- What it does: limits how far an outlet flap opens, and so sets a pool robot's pace. A thumb moves it.
- Datum: axis of the flap's hinge pin, 2.5 mm across. Outward and up are positive.
- Second pin: parallel, also 2.5 mm, 7 inward and 1.5 below.
- Travel: 15 mm along the pins, with places at the middle and 7.5 mm to either side, between flap arms 22.6 mm apart.
- Flap: its steps come to rest on a face that runs radially from the hinge pin, 50° outward from upright, between 4.5 and 7.3 mm from the axis.
- Load: the jet pushes the flap with up to 3 N, 33 mm above the pin.
- An O-ring 2.5 x 1 on the hinge pin is available as a brake.
- Inward of the pin there are 11 mm before the shut flap.
- Sun and pool water; 40,000 a year.

The flap turns on the slider with 3 x 33 = 100 N mm. The slider would spin on a single pin, so it rides on both: at 7.2 mm between them, the second pin takes about 14 N.

Width follows from the travel. At 7 mm, the block in an end place reaches 11 mm from the middle and just clears the arm at 11.3.

The stop face is flat and runs from 3.6 to 8 mm from the hinge pin, so every step lands fully on it.

Acetal slides well on steel. Plain acetal chalks and cracks in the sun, so it must be a UV-stabilised grade. Both holes are 2.7 mm, for an easy fit. Friction comes from the O-ring instead: it sits in a slot 1.4 mm wide whose roof and sides squeeze it by 0.2 mm on the pin. The slot is open below, so the ring can be pushed in before the pin.

The mould opens along the pins and needs one slide, for the slot. Three grooves give the thumb a hold. It pushes along the pins, and grooves that ran the same way would give none, so they run up and down the outer face and out at its foot, 1.2 mm wide, 0.6 deep and 2 apart. The slot's slide draws downward and forms them too, since that face leans inward toward its foot. They end 3 mm short of the stop face, and the middle one leaves a wall of 1.3 mm beside the slot.

The part in FreeCAD (millimetres):

```python
"""Speed slider. Z points outward, Y up, and X runs along the pins. The hinge pin's axis is at Z 153, Y -33.5, not at the origin."""

import math
import FreeCAD as App
import Part
from FreeCAD import Vector

DRAFT = 0.5
FLAP_PIN = (153, -33.5)
GUIDE_PIN = (146, -35)
FLAP_PIN_D = 2.5
GUIDE_PIN_D = 2.5
SLIDER_W = 7


def lean(height, angle=DRAFT):
    return abs(height) * math.tan(math.radians(angle))


def polar(radius, angle):
    return radius * math.cos(math.radians(angle)), radius * math.sin(math.radians(angle))


def corners(points):
    """Each corner of an outline with the ways to its neighbours, its radius, 1 if it is convex, and 1 if the outline runs counterclockwise."""
    spots = [Vector(p[0], p[1], 0) for p in points]
    area = sum(a.cross(b).z for a, b in zip(spots, spots[1:] + spots[:1]))
    for k, p in enumerate(points):
        back = (spots[k - 1] - spots[k]).normalize()
        on = (spots[(k + 1) % len(spots)] - spots[k]).normalize()
        yield spots[k], back, on, p[2] if len(p) > 2 else 0, math.copysign(1, on.cross(back).z * area), math.copysign(1, area)


def outline(points, height):
    """A wire through corners (u, v), or (u, v, radius) where they are rounded."""
    ends = []
    for spot, back, on, radius, _, _ in corners(points):
        spot = spot + Vector(0, 0, height)
        half = back.getAngle(on) / 2
        a, b = [spot + way * (radius / math.tan(half)) for way in (back, on)]
        middle = spot + (back + on).normalize() * (radius / math.sin(half) - radius)
        ends.append((a, middle, b, radius))
    edges = []
    for (a, middle, b, radius), following in zip(ends, ends[1:] + ends[:1]):
        if radius:
            edges.append(Part.Arc(a, middle, b).toShape())
        edges.append(Part.LineSegment(b, following[0]).toShape())
    return Part.Wire(edges)


def inset(points, by):
    """The outline moved inward."""
    moved = []
    for spot, back, on, radius, convex, turn in corners(points):
        a, b = Vector(back.y, -back.x, 0) * turn, Vector(-on.y, on.x, 0) * turn
        spot = spot + (a + b) * (by / (1 + a.dot(b)))
        moved.append((spot.x, spot.y, radius and radius - by * convex))
    return moved


# side view: first coordinate Z (outward), second Y (up); it extrudes along the pins
SIDE_VIEW = App.Placement(Vector(0, 0, 0), App.Rotation(Vector(0, 1, 0), -90))
BRAKE_ROOM = 1.4


def pin_holes(flap_d, guide_d, half):
    return [Part.makeCylinder(d / 2, 2 * half, Vector(-half, v, z), Vector(1, 0, 0))
            for d, (z, v) in ((flap_d, FLAP_PIN), (guide_d, GUIDE_PIN))]


def about_pin(radius, angle):
    """A place in the side view, at an angle from upright toward the outside."""
    up, out = polar(radius, angle)
    return FLAP_PIN[0] + out, FLAP_PIN[1] + up


NOSE_ANGLE = 50


def brake_pocket():
    """The slot, open below, that holds an O-ring 2.5 x 1 squeezed on the flap's pin."""
    (pz, pv), r = FLAP_PIN, 2.05
    slot = [(pz - r - 0.1, pv - 9), (pz + r + 0.1, pv - 9), (pz + r, pv + r, r - 0.05), (pz - r, pv + r, r - 0.05)]
    pocket = Part.Face(outline(slot, -BRAKE_ROOM / 2)).extrude(Vector(0, 0, BRAKE_ROOM))
    return pocket.transformed(SIDE_VIEW.toMatrix())


(pz, pv), (gz, gv) = FLAP_PIN, GUIDE_PIN
side = [(gz - 2.6, gv + 2.4, 2), (pz - 1, pv + 3.2, 2), (*about_pin(3.6, NOSE_ANGLE), 0.4), about_pin(8, NOSE_ANGLE), (pz + 7.5, pv + 2.5, 1),
        (pz + 4, pv - 5.2, 1.5), (gz - 2.6, gv - 2.6, 2)]
body = Part.makeLoft([outline(side, -SLIDER_W / 2), outline(inset(side, lean(SLIDER_W)), SLIDER_W / 2)], True, True)
part = body.transformed(SIDE_VIEW.toMatrix())
part = part.cut(pin_holes(FLAP_PIN_D + 0.2, GUIDE_PIN_D + 0.2, SLIDER_W))
part = part.cut(brake_pocket())

# thumb grooves, across the travel; the slot's slide forms them
up_face = Vector(0, 7.7, 3.5).normalize()  # runs up the outer face from its foot
grooves = [Part.makeCylinder(0.6, 8, Vector(x, pv - 5.2, pz + 4) - up_face, up_face) for x in (-2, 0, 2)]
part = part.cut(grooves)

result = part
Part.show(result)
```
